I need the screw that sets where a cylinder's slider stops. It goes through an aluminium block 20 mm long with an M8 x 1 thread. Measured from the block's inner face, its tip must reach anywhere from 5 to 16.5 mm. A nut 4 mm thick locks it on that face.

The tip strikes a hardened steel stopper, 8 x 8 mm, with an estimated 5.5 kN, at every stroke if the user sets it so. The fitter turns it from the outer side, through an 8.5 mm hole in a plate 6 mm thick, so nothing may stick out there at any setting. Dry indoor air; it should not rust. 20,000 a year.

The range sets the length. At 25 mm the bolt lies flush with the block's outer face when its tip stands 5 mm out. With the tip at 16.5 mm it still has 8.5 mm in the thread, about one diameter.

There is no head, because the bolt has to disappear into the block. A 4 mm hexagon socket, 4 mm deep, takes the key through the plate.

The tip is flat and 5.6 mm across, with a 45° bevel up to the thread, so it stays within the stopper's face and the first thread isn't struck. The blow presses it at 5,500 / 24.6 = 223 MPa. I therefore use 23MnB4, hardened to 34 HRC and nickel plated. Point and socket are formed on a header and the thread is rolled, which suits 20,000 a year and gives a strong thread.

CAD program (FreeCAD, mm):

```python
"""Stop bolt. z from its tip."""

import math

import FreeCAD as App
import Part
from FreeCAD import Vector

M8_FINE_D = 8
BOLT_L = 25
BOLT_TIP_D = 5.6
BOLT_KEY = 4
BOLT_SOCKET = 4


def hex_socket(z, across_flats, depth):
    radius = across_flats / 2 / math.cos(math.radians(30))
    corners = [
        Vector(radius * math.cos(math.radians(a)), radius * math.sin(math.radians(a)), z - depth)
        for a in range(0, 360, 60)
    ]
    face = Part.Face(Part.makePolygon(corners + corners[:1]))
    return face.extrude(Vector(0, 0, depth))


r, tip = M8_FINE_D / 2, BOLT_TIP_D / 2
bolt = Part.makeCylinder(r, BOLT_L)
bolt = bolt.makeChamfer(r - tip, [e for e in bolt.Edges if e.CenterOfMass.z < 0.01])
bolt = bolt.makeChamfer(0.6, [e for e in bolt.Edges if e.CenterOfMass.z > BOLT_L - 0.01])
bolt = bolt.cut(hex_socket(BOLT_L, BOLT_KEY, BOLT_SOCKET))

result = bolt
Part.show(result)
```
